Design a robotic lawn mower's upper skin, which keeps rain and sun off a sealed chassis. 30,000 a year. Datum: ground under the rear axle, x forward, z up, mm.

- Chassis fixings: (-72, ±95, 170), (165, ±133.5, 164), (319.5, ±64, 119.5).
- Side panels: from y ±126 (tail) to ±140 (middle), fixed at (-10, ±126.5), (110, ±133.5), (250, ±130), 14 under the surface.
- Nose: from x 333, fixed along x at (324.5, ±78, 113).
- Stop button: x -39.5 to 8, y ±43, with a flange under the skin that stands out 1.5 all round; sprung upward with 8 N.
- Lid: x 82.5 to 219; y ±58.5 as far as x 118, then ±54 at x 130, narrowing to ±52 at the front. Its 5 mm hinge pins lie in open-topped beds at (207, ±56.5, 189.5).
- Six keys: x 49 and 64.5, y 0 and ±20, in a 1 mm mat, x 32 to 80, y ±38 at the rear, narrowing to ±33 at the front. Their circuit board needs a dry room with a removable floor.
- A decorative trim fixes at (150, ±68.6) and (243, ±35).

The skin lives in the sun, so I mould it in ASA, which keeps its colour and toughness outdoors. The decks are 3.5 mm thick, measured upright, with cross ribs 2.2 mm thick at their roots.

Every screw enters from underneath or from inside, so none shows. Bosses for chassis, panels, keypad and trim all point down, along the mould's opening. Only the two tabs for the nose have holes along x, and these need a slide.

The button's opening has 0.4 mm of play, and the skin around it holds the button down against its springs. Two short blocks close over the lid's pins, so the hinge needs no parts of its own.

The key mat lies in a recess with six windows of 9 × 15 mm. Below it a closed wall, drawn from the skin itself, surrounds the circuit board. A cover with a seal can be screwed against the wall's foot, which keeps the board dry even if water gets under the shell.

The model, in CadQuery:

```python
"""Top shell."""

import math
import cadquery as cq

SIDES = (-1, 1)  # right, left
FINE = 0.6  # draft of ribs, bosses and bores
CORNER, ROOT = 1.6, 1.2  # radii of inside corners: between walls, and at the roots of ribs
GAP = 0.25  # half a seam between two covers
BOSS, PILOT, CLEAR = 7.6, 2.7, 3.9  # for thread-forming screws 3.5
SMALL_BOSS, SMALL_PILOT, SMALL_CLEAR = 6.0, 2.3, 3.2  # for thread-forming screws 2.9
SKIN = 3.5  # of the decks, measured upright
DECK_ROWS = [(-105, 101, 186, 2.5, 21), (-45, 105, 197, 2.5, 22), (15, 108, 202.5, 3.5, 26), (75, 110.5, 203, 4, 29), (135, 111, 198, 4, 32),
             (195, 109.5, 187, 3, 36), (255, 106, 170, 2.5, 45), (315, 101.5, 145.5, 2.5, 57), (375, 98, 114, 2.5, 78)]
STEP_WIDTH = 13
SHOULDER_WIDTH = 90
SHOULDER_SLOPE = 0.06
WALL_ROWS = {30: [(325.5, 100), (321, 128), (307, 173), (255, 186), (110, 194), (-10, 185), (-70, 176), (-91, 158), (-97, 90), (-98, 0)],
             120: [(356.5, 100), (350, 125), (338, 160), (275, 172), (130, 193), (-10, 180), (-58, 171), (-78, 151), (-86, 90), (-87, 0)],
             210: [(384, 100), (376, 120), (360, 140), (295, 150), (130, 183), (-10, 171), (-50, 163), (-64, 147), (-73, 90), (-74, 0)]}
NOSE_SETBACK, NOSE_BOW, NOSE_HALF = 2.8, 2.0, 102
CROWN_ROWS = [(-60, 197), (-20, 210), (20, 216), (60, 216.8), (100, 215), (140, 210.5), (180, 203.5), (220, 193.5), (260, 181)]  # the plateau's middle: x, z
CROWN_HALF, CROWN_FALL = 100, 6
FLANK_ROWS = [(-48, 0, -40, 0), (-47, 45, -39, 42), (-38, 64, -33, 56), (0, 70, 0, 58), (55, 73, 55, 61), (115, 74, 115, 63), (175, 74.5, 172, 62.5),
              (226, 73.5, 207, 60.5), (250, 69.5, 220, 57), (258, 55, 226, 46), (261, 0, 229, 0)]
FLANK_Z, FLANK_FALL = (188, 227), -0.1
TRIM_FROM = 109
TRIM_SLANT = 9
TRIM_DEEP = 1.5
SEAM = [(-100, 126), (-30, 131), (50, 137.5), (130, 140), (210, 138.5), (270, 134), (308, 129.5)]  # between top shell and side panel
SEAM_CORNER, SEAM_FRONT = [(321, 128), (328, NOSE_HALF)], 333
TAIL_FOOT = 173
PLINTH = [(-49, 51, 4), (31, 47, 9)]  # the stop button's frame
PLINTH_TOP, PLINTH_SLOPE, PLINTH_EDGE = 214.8, 4.6, 1.5  # height at x = 0; degrees; radius
LID_PLAN = [(82.5, 58.5, 1), (118, 58.5, 4), (130, 54, 6), (217, 52, 4)]
LID_BOW, LID_PLAY = 2, 0.5
KEY_PLAN = [(32, 38, 2), (80, 33, 7)]
KEY_FLOOR = 214.9
KEYS = [(x, y) for x in (49, 64.5) for y in (-20, 0, 20)]
KEY_WINDOW = (9, 15)
BUTTON_PLAN = [(-39.5, 43, 4), (8, 42, 4)]
HINGE_X = 207
HINGE_Z = 189.5
HINGE_PIN = 5
PANEL_SCREWS, PANEL_BOSS = [(-10, 126.5), (110, 133.5), (250, 130)], 14  # the bosses end this far under the deck
NOSE_SCREW = (324.5, 78, 113)
TAB_WIDTH = 14
TAB_THICK = 3.2
TAB_ROOT = 25
TRIM_SCREWS, TRIM_BOSS = [(150, 68.6), (243, 35)], 11
SHELL_SCREWS = [(-72.2, 95, 180), (165, 133.5, 90), (319.5, 64, 0)]  # x, y; the third number isn't used here
SHELL_SEATS = [(-4.2, 1), (21, 25), (-4.2, 1)]  # under and over each, from the tub's flange
SHELL_RIBS = [(15, 66, 187), (75, 70, 186), (165, 78, 174), (215, 76, 163), (290, -1, 143)]  # x, from y, lower edge
KEY_BOARD_Z = 201.9
KEY_SCREWS = [(39, 23), (73, 10)]
KEY_BOX, KEY_BOX_WALL, KEY_BOX_FOOT = [(12.5, 33, 6), (81, 33, 6)], 2.4, 198.4  # the sealed room of the keypad board
KEY_COVER_Z = 197
KEY_COVER_SCREWS = [(24, 38), (68, 38)]
SEAM_Z, SEAM_SLOPE = 160, -0.13  # the flange between tub and inner cover, at x = 0
BOARD = 1.6


def tan(angle):
    return math.tan(math.radians(angle))


def both(half):
    """The whole of an outline that is symmetric about the x axis."""
    return [*half, *((x, -y, *rest) for x, y, *rest in reversed(half) if y)]


def pairs(spots):
    return [(x, side * y, *rest) for x, y, *rest in spots for side in (SIDES if y else (1,))]


def grown(corners, by):
    """An outline with every side moved outward."""
    spots = [cq.Vector(c[0], c[1], 0) for c in corners]
    way = math.copysign(1, sum(a.cross(b).z for a, b in zip(spots, spots[1:] + spots[:1])))
    out = []
    for k, corner in enumerate(corners):
        into, onward = (spots[k] - spots[k - 1]).normalized(), (spots[(k + 1) % len(spots)] - spots[k]).normalized()
        spot = spots[k] + cq.Vector(into.y + onward.y, -into.x - onward.x, 0) * (way * by / (1 + into.dot(onward)))
        radius = corner[2] if len(corner) > 2 else 0
        out.append((spot.x, spot.y, radius and max(radius + by * math.copysign(1, way * into.cross(onward).z), 0.5)))
    return out


def line(a, b):
    return cq.Edge.makeLine(cq.Vector(*a), cq.Vector(*b))


def bezier(*points):
    return cq.Edge.makeBezier([cq.Vector(*p) for p in points])


def bspline(poles):
    """A quadratic B-spline with even knots: it touches each inner leg of its poles halfway."""
    poles = [cq.Vector(*p) for p in poles]
    legs = [b - a for a, b in zip(poles, poles[1:])]
    spots = [poles[0], *((a + b) * 0.5 for a, b in zip(poles[1:-2], poles[2:-1])), poles[-1]]
    tangents = [legs[0] * 2, *legs[1:-1], legs[-1] * 2]
    return cq.Edge.makeSpline(spots, tangents=tangents, parameters=[float(k) for k in range(len(spots))], scale=False)


def loop(corners):
    """A closed wire through corners (x, y, radius)."""
    spots, edges, ends = [cq.Vector(c[0], c[1], 0) for c in corners], [], []
    for k, (spot, corner) in enumerate(zip(spots, corners)):
        back, ahead = (spots[k - 1] - spot).normalized(), (spots[(k + 1) % len(spots)] - spot).normalized()
        radius, half = corner[2] if len(corner) > 2 else 0, back.getAngle(ahead) / 2
        reach = radius / math.tan(half)
        middle = spot + (back + ahead).normalized() * (radius / math.sin(half) - radius) if radius else None
        ends.append((spot + back * reach, middle, spot + ahead * reach))
    for k, (start, middle, end) in enumerate(ends):
        if middle is not None:
            edges.append(cq.Edge.makeThreePointArc(start, middle, end))
        edges.append(cq.Edge.makeLine(end, ends[(k + 1) % len(ends)][0]))
    return cq.Wire.assembleEdges(edges)


def raised(wire, high, draft=0.0):
    """A flat outline drawn upward, narrowing by its draft."""
    return cq.Solid.extrudeLinear(cq.Face.makeFromWires(wire), cq.Vector(0, 0, high), taper=draft)


def prism(corners, z0, z1, draft=0.0):
    """An outline at z0 drawn to z1."""
    corners = [(x, -y if z1 < z0 else y, *rest) for x, y, *rest in corners]
    area = sum(a[0] * b[1] - a[1] * b[0] for a, b in zip(corners, corners[1:] + corners[:1]))
    solid = raised(loop(corners if area > 0 else corners[::-1]), abs(z1 - z0), draft)
    return solid.moved(cq.Location(cq.Vector(0, 0, z0), cq.Vector(1, 0, 0), 180 if z1 < z0 else 0))


def post(x, y, z0, z1, d):
    """A boss or a core pin, d across at z0, narrowing to z1."""
    high = abs(z1 - z0)
    root, tip = d / 2, d / 2 - high * tan(FINE)
    low, top = (root, tip) if z1 > z0 else (tip, root)
    return cq.Solid.makeCone(low, top, high, cq.Vector(x, y, min(z0, z1)), cq.Vector(0, 0, 1))


def rib(a, b, z0, z1, thick=2.0):
    """A wall from a to b, thick at its root z0."""
    side = cq.Vector(a[1] - b[1], b[0] - a[0], 0).normalized() * (thick / 2)
    return prism([(p[0] + k * side.x, p[1] + k * side.y) for p, k in ((a, -1), (b, -1), (b, 1), (a, 1))], z0, z1, FINE)


def block(x0, x1, y0, y1, z0, z1):
    return cq.Solid.makeBox(x1 - x0, y1 - y0, z1 - z0, cq.Vector(x0, y0, z0))


def bunch(solids):
    """Several bodies on one stack."""
    return cq.Workplane().newObject(solids)


def sunk(solid, by):
    return solid.moved(cq.Location(cq.Vector(0, 0, -by)))


def under(z, slope):
    """All that lies under a plane through (0, z) that rises forward by slope."""
    return (cq.Workplane("XZ", origin=(0, 260, 0))
            .polyline([(-200, -50), (500, -50), (500, z + 500 * slope), (-200, z - 200 * slope)]).close()
            .extrude(520))


def height(solid, x, y):
    """How high a body's top lies over a spot."""
    return max(vertex.Z for vertex in line((x, y, 0), (x, y, 300)).intersect(solid).Vertices())


def make_deck():
    """All under the deck: a shallow crown, a step up to each ridge, and shoulders that roll off to the sides."""
    sections = []
    for x, y, z, step, fall in DECK_ROWS:
        inner, far, edges = y - STEP_WIDTH, y + SHOULDER_WIDTH, []
        for s in SIDES:
            edges += [line((x, s * inner, z - step), (x, s * y, z)), line((x, s * far, z - fall), (x, s * far, 10)),
                      bezier((x, s * y, z), (x, s * (y + far) / 2, z - SHOULDER_SLOPE * SHOULDER_WIDTH / 2), (x, s * far, z - fall))]
        sections.append(cq.Wire.assembleEdges([bezier((x, -inner, z - step), (x, 0, z + step - 1), (x, inner, z - step)),
                                               line((x, -far, 10), (x, far, 10)), *edges]))
    return cq.Solid.makeLoft(sections)


def walls(inset=0.0):
    """All inside the walls, which lean back under the nose and flare out at the sides."""
    sections = []
    for z, row in WALL_ROWS.items():
        front = row[0][0] - NOSE_SETBACK
        half = grown(both([(front + 2 * NOSE_BOW, 0), (front, row[0][1] - STEP_WIDTH), *row]), -inset)[:len(row) + 2]
        edges = [bezier((half[1][0], -half[1][1], z), (half[0][0], 0, z), (*half[1][:2], z))]
        for s in SIDES:
            spots = [(x, s * y, z) for x, y, _ in half[1:]]
            edges += [line(*spots[:2]), bspline([*spots[1:-1], (spots[-1][0], 0, z)])]
        sections.append(cq.Wire.assembleEdges(edges))
    return cq.Solid.makeLoft(sections)


def make_crown():
    """All under the plateau's top."""
    sections = []
    for x, z in CROWN_ROWS:
        low = z - CROWN_FALL
        corners = [(x, CROWN_HALF, low), (x, CROWN_HALF, 140), (x, -CROWN_HALF, 140), (x, -CROWN_HALF, low)]
        sections.append(cq.Wire.assembleEdges([bezier((x, -CROWN_HALF, low), (x, 0, z + CROWN_FALL), (x, CROWN_HALF, low)),
                                               *(line(a, b) for a, b in zip(corners, corners[1:]))]))
    return cq.Solid.makeLoft(sections)


def flank_wire(spots):
    """A closed spline through one point of each of the flank's lines, and their mirror images."""
    steps = [0.0]
    for a, b in zip(FLANK_ROWS, FLANK_ROWS[1:]):
        steps.append(steps[-1] + math.dist(a[:2], b[:2]))
    steps += [2 * steps[-1] - s for s in steps[-2::-1]]
    spots = [*spots, *(cq.Vector(p.x, -p.y, p.z) for p in spots[-2:0:-1])]
    return cq.Wire.assembleEdges([cq.Edge.makeSpline(spots, periodic=True, parameters=steps)])


def make_flank(lines):
    """The cone of the plateau's flank, between two planes that fall forward."""
    def meet(a, b, z):
        return a + (b - a) * ((z + FLANK_FALL * a.x - a.z) / ((b - a).z - FLANK_FALL * (b - a).x))
    return cq.Solid.makeLoft([flank_wire([meet(a, b, z) for a, b in lines]) for z in FLANK_Z], True)


deck = make_deck()
crown = make_crown()
flank_lines = [(cq.Vector(x0, y0, height(deck, x0, y0)), cq.Vector(x1, y1, height(crown, x1, y1))) for x0, y0, x1, y1 in FLANK_ROWS]
flank = make_flank(flank_lines)


def plateau(inset=0.0):
    return cq.Workplane(obj=sunk(flank, 1.5 * inset)).intersect(sunk(crown, inset))


def plinth(radius, inset=0.0):
    frame = cq.Workplane(obj=prism(grown(both(PLINTH), -inset), 190, 230, 3)).intersect(under(PLINTH_TOP - inset, tan(PLINTH_SLOPE)))
    return frame.faces(">Z").edges().fillet(radius)


def roof():
    """Deck, plateau and plinth as one body, rounded at the plinth's foot."""
    foot = cq.selectors.BoxSelector((-60, -60, 189), (40, 60, 205), boundingbox=True)
    return (cq.Workplane(obj=deck).union(plinth(PLINTH_EDGE), clean=False)
            .edges(foot).fillet(ROOT)
            .union(plateau(), clean=False))


def hull():
    """All that the top shell's skin encloses."""
    return roof().intersect(walls().fuse(block(-60, 262, -82, 82, 200, 240)))


def shell_room():
    """The room under the top shell's skin, rounded along the tail and under plateau and plinth."""
    tail = cq.selectors.BoxSelector((-100, -150, TAIL_FOOT), (-60, 150, 210))
    return (cq.Workplane(obj=sunk(deck, SKIN)).intersect(walls(SKIN)).intersect(block(-120, 400, -142, 142, 0, 250))
            .edges(tail).fillet(CORNER)
            .union(plateau(SKIN).faces(">Z").edges().fillet(CORNER), clean=False)
            .union(plinth(ROOT, SKIN), clean=False))


def shell_plan(grow=0.0, z0=20, z1=240):
    """The top shell's outline, seen from above."""
    seam, (knee, end) = [(x, y + grow) for x, y in SEAM], [(x + grow, y + g) for (x, y), g in zip(SEAM_CORNER, (grow, 0))]
    edges = [bezier((end[0], -end[1]), (2 * (SEAM_FRONT + grow) - end[0], 0), end), line(seam[0], (seam[0][0], -seam[0][1]))]
    for s in SIDES:
        edges += [cq.Edge.makeSpline([cq.Vector(x, s * y, 0) for x, y in seam]), bezier(*((x, s * y) for x, y in (seam[-1], knee, end)))]
    return sunk(raised(cq.Wire.assembleEdges(edges), z1 - z0), -z0)


def trim_plan(grow=0.0):
    """The U that the trim covers on the flank, seen from above."""
    def ring(end):
        spots = []
        for ends in flank_lines:
            here, there = ends[end], ends[1 - end]
            spots.append(cq.Vector(here.x, here.y, 150) + cq.Vector(there.x - here.x, there.y - here.y, 0).normalized() * (0.9 - grow))
        return raised(flank_wire(spots), 80)

    slant = TRIM_SLANT / (FLANK_ROWS[5][1] - FLANK_ROWS[5][3])

    def start(y):
        return (TRIM_FROM - grow + (FLANK_ROWS[5][1] - y) * slant, y)

    return cq.Workplane(obj=ring(0)).cut(ring(1)).intersect(prism(both([start(50), start(90), (280, 90)]), 140, 240))


def lid_plan(grow=0.0, swing=0.0):
    *rear, (x, y, r) = LID_PLAN
    return grown(both([*rear, (x + swing, y, r), (x + swing + LID_BOW, 0, 600)]), grow)


def seam_z(x):
    return SEAM_Z + SEAM_SLOPE * x


def trim_seats():
    """Where the trim's bosses end."""
    return [(x, y, round(height(flank, x, y)) - TRIM_BOSS) for x, y in pairs(TRIM_SCREWS)]


def panel_seats():
    """Where the side panels' tabs meet the top shell's bosses."""
    return [(x, y, round(height(deck, x, y)) - PANEL_BOSS) for x, y in PANEL_SCREWS]


def shell_seats():
    """Where the tub carries the top shell: x, y, the screw's head and the boss's foot."""
    return pairs([(x, y, seam_z(x) + low, seam_z(x) + high) for (x, y, _), (low, high) in zip(SHELL_SCREWS, SHELL_SEATS)])


def nose_holes():
    x, y, z = NOSE_SCREW
    return cq.Workplane("YZ", origin=(x - 4, 0, 0)).pushPoints([(s * y, z) for s in SIDES]).circle(CLEAR / 2).extrude(400 - (x - 4))


def key_box(grow=0.0):
    return grown(both(KEY_BOX), grow)


def hinge_bore():
    return cq.Workplane("XZ", origin=(HINGE_X, 59.5, HINGE_Z)).circle((HINGE_PIN + 0.4) / 2).extrude(119)


half = TAB_WIDTH / 2
trim_feet = trim_seats()
bosses = [*pairs(panel_seats()), *((x, y, z) for x, y, _, z in shell_seats())]
fittings = [post(x, y, z + 32, z, BOSS + 0.5) for x, y, z in bosses]
fittings += [rib((x, y - half), (x, y + half), z + TAB_ROOT + 5, z - 5, TAB_THICK + 10 * tan(FINE)) for x, y, z in pairs([NOSE_SCREW])]
fittings += [rib((x, s * y), (x, s * 126), z + 16, z, 2.2) for x, y, z in SHELL_RIBS for s in SIDES]
fittings += [post(x, y, 216, KEY_BOARD_Z + BOARD, SMALL_BOSS + 0.3) for x, y in pairs(KEY_SCREWS)]
fittings += [post(x, y, 216, KEY_COVER_Z, SMALL_BOSS + 0.4) for x, y in pairs(KEY_COVER_SCREWS)]
fittings += [prism(key_box(), 216, KEY_BOX_FOOT, FINE).cut(prism(key_box(0.2 - KEY_BOX_WALL), KEY_BOX_FOOT - 1, 217, FINE))]
fittings += [post(x, y, z + 18, z - 2, SMALL_BOSS + 4.6) for x, y, z in trim_feet]
fittings += [rib((HINGE_X - 5.5, s * 56.5), (HINGE_X + 5.5, s * 56.5), 197, HINGE_Z + 0.2, 4) for s in SIDES]  # caps over the lid's pins

room = shell_room().union(block(-120, -50, -200, 200, 0, TAIL_FOOT), clean=False).cut(bunch(fittings), clean=False)
key_windows = cq.Workplane("XY", origin=(0, 0, 205)).pushPoints(KEYS).rect(*KEY_WINDOW).extrude(15).edges("|Z").fillet(4)
key_pilots = cq.Workplane("XY", origin=(0, 0, KEY_BOARD_Z)).pushPoints(pairs(KEY_SCREWS)).circle(SMALL_PILOT / 2).extrude(10.8)

result = (
    hull().intersect(shell_plan(-GAP))
    .cut(room)
    .cut(block(-120, 400, -200, 200, 0, 100))
    .cut(trim_plan(GAP).cut(sunk(flank, TRIM_DEEP)))
    .cut(bunch([prism(lid_plan(LID_PLAY, LID_PLAY), 186, 230), prism(grown(both(BUTTON_PLAN), 0.4), 206, 230), prism(grown(both(KEY_PLAN), GAP), KEY_FLOOR, 230)]))
    .cut(key_windows)
    .cut(bunch([post(x, y, z + 20, z, SMALL_BOSS + 0.7) for x, y, z in trim_feet]))
    .cut(bunch([cq.Solid.makeCylinder(SMALL_CLEAR / 2, 4, cq.Vector(x, y, z - 3)) for x, y, z in trim_feet]))
    .cut(bunch([post(x, y, z, height(deck, x, y) - 2.8, PILOT + 0.1) for x, y, z in bosses]))
    .cut(key_pilots)
    .cut(bunch([post(x, y, KEY_COVER_Z, KEY_COVER_Z + 15.5, SMALL_PILOT + 0.15) for x, y in pairs(KEY_COVER_SCREWS)]))
    .cut(hinge_bore())
    .cut(nose_holes())
)
```
